Design the small wheel on a toy-drone motor that drives the rotor gear at about 6 to 1.

- Motor shaft: 1.0 mm, knurled to 1.08 mm over the crests near its end. The wheel must hold by being pushed on.
- Heights from the motor's top face: shaft end at 5.0 mm, a fixed boss up to 0.6 mm.
- Mating gear: acetal, 55 teeth, module 0.4, 20° pressure angle, profile shift −0.45. Its axis is 12.8 mm away and its teeth lie from 2.2 to 4.4 mm.
- The motor is pushed in from below after the gear is in place, and nobody can see or turn the teeth into line.
- The wheel passes a 6.5 mm hole on its way.
- Up to 43,000 rpm and 1.7 mN m, dry, with some dust.
- 400,000 a year.

Centres of 12.8 mm at module 0.4 need 64 teeth in all, so the wheel gets 9 and the ratio is 6.1. Nine plain teeth would be undercut at the root. A profile shift of +0.45 nearly removes that, since (17 − 9)/17 = 0.47, and it matches the gear's shift.

I mould it in nylon, PA6, which runs dry against acetal better than acetal on itself. Tooth load is small: 1.7 mN m/1.8 mm = 0.9 N.

The wheel is 3.8 mm long and sits flush with the shaft's end. Full teeth, 4.6 mm over the tips, cover the lower 3.2 mm and so the gear's whole face. Over the last 0.6 mm they run out to ridges, to turn the free gear into mesh as the motor comes up. If they ended in flats only 0.2 to 0.4 mm wide, and the gear's teeth flat too, flat would meet flat in more than half of all positions and the motor would stop 2.8 mm short. Level ridges on both wheels would still lie across each other and stop it in about a quarter, so mine fall 0.5 mm from hub to tip.

I ask the gear's designer to run the lower ends of its teeth out to level ridges with no flat, over 0.6 mm; the gear keeps 1.6 mm of full teeth, ample for 0.9 N. Without them my ridges can still land on its flats, so neither wheel should be made before the gear has them.

In up to 3 positions in 100, two teeth can still catch two of the gear's and push it both ways. The motor then stops 2.6 mm short. The fitter draws it back, twists it by some 10°, shaft and all, and pushes again: that is a quarter of the 40° from tooth to tooth, and the catch is less than a tenth of it wide.

The 0.99 mm bore is pressed over the knurl, with a small chamfer to start it. About 0.9 mm of nylon remains between bore and tooth roots, and 0.6 mm at the very top, where the wheel slopes away between the ridges.

The part in CadQuery (millimetres):

```python
"""Pinion."""

from math import acos, cos, degrees, pi, radians, sin, tan
import cadquery as cq

MODULE = 0.4
PRESSURE_ANGLE = 20
PINION_TEETH = 9
SHIFT = 0.45
BACKLASH = 0.12
MOTOR_SHAFT_D = 1
PINION_FACE = 3.8
PINION_POINT = 0.6


def polar(r, angle):
    return (r * cos(radians(angle)), r * sin(radians(angle)))


def teeth(count, shift, addendum, thinner=BACKLASH / 2):
    """Involute spur wheel with a tooth on +x."""
    alpha, pitch_r = radians(PRESSURE_ANGLE), MODULE * count / 2
    base, tip, root = pitch_r * cos(alpha), pitch_r + MODULE * (addendum + shift), pitch_r - MODULE * (1.4 - shift)
    middle = (base + tip) / 2

    def half_tooth(r):
        roll = acos(min(1, base / r))
        return degrees((pi / 2 + 2 * shift * tan(alpha) - thinner / MODULE) / count + tan(alpha) - alpha - tan(roll) + roll)

    step = 360 / count
    wheel = cq.Workplane("XY").moveTo(*polar(base, -half_tooth(base)))
    for k in range(count):
        at = k * step
        wheel = (
            wheel.threePointArc(polar(middle, at - half_tooth(middle)), polar(tip, at - half_tooth(tip)))
            .lineTo(*polar(tip, at + half_tooth(tip)))
            .threePointArc(polar(middle, at + half_tooth(middle)), polar(base, at + half_tooth(base)))
            .threePointArc(polar(root, at + step / 2), polar(base, at + step - half_tooth(base)))
        )
    return wheel.close()


def ridge_star(r):
    """A star with an arm along the middle of each tooth."""
    return [polar(r * (1, 0.73)[k % 2], k * 180 / PINION_TEETH) for k in range(2 * PINION_TEETH)]


def make_pinion():
    """z = 0 is the wheel's lower end, 1.2 mm above the motor's top face. Pressed on until the motor's shaft, flush with its top, meets the anvil.
    The teeth run out to ridges that fall from hub to tip. With level ridges under the gear's teeth they turn the free gear into mesh as the motor goes in."""
    full, shoulder = teeth(PINION_TEETH, SHIFT, 0.8), PINION_FACE - PINION_POINT
    wheel = full.extrude(shoulder)

    # flat only within 1.5 mm of the axis; the gear's teeth reach to 1.58 mm
    ridges = (
        cq.Workplane("XY", origin=(0, 0, shoulder))
        .polyline(ridge_star(2.45))
        .close()
        .workplane(offset=PINION_POINT)
        .polyline(ridge_star(1.5))
        .close()
        .loft(ruled=True)
    )
    points = teeth(PINION_TEETH, SHIFT, 0.8).extrude(PINION_POINT).translate((0, 0, shoulder)).intersect(ridges)

    # A hole with a chamfer at its mouth.
    bore = cq.Workplane("XY").circle((MOTOR_SHAFT_D - 0.01) / 2).extrude(PINION_FACE)
    return (
        wheel.union(points)
        .cut(bore)
        .faces("<Z")
        .edges(cq.selectors.NearestToPointSelector((0, 0, 0)))
        .chamfer(0.15)
    )


result = make_pinion()
```
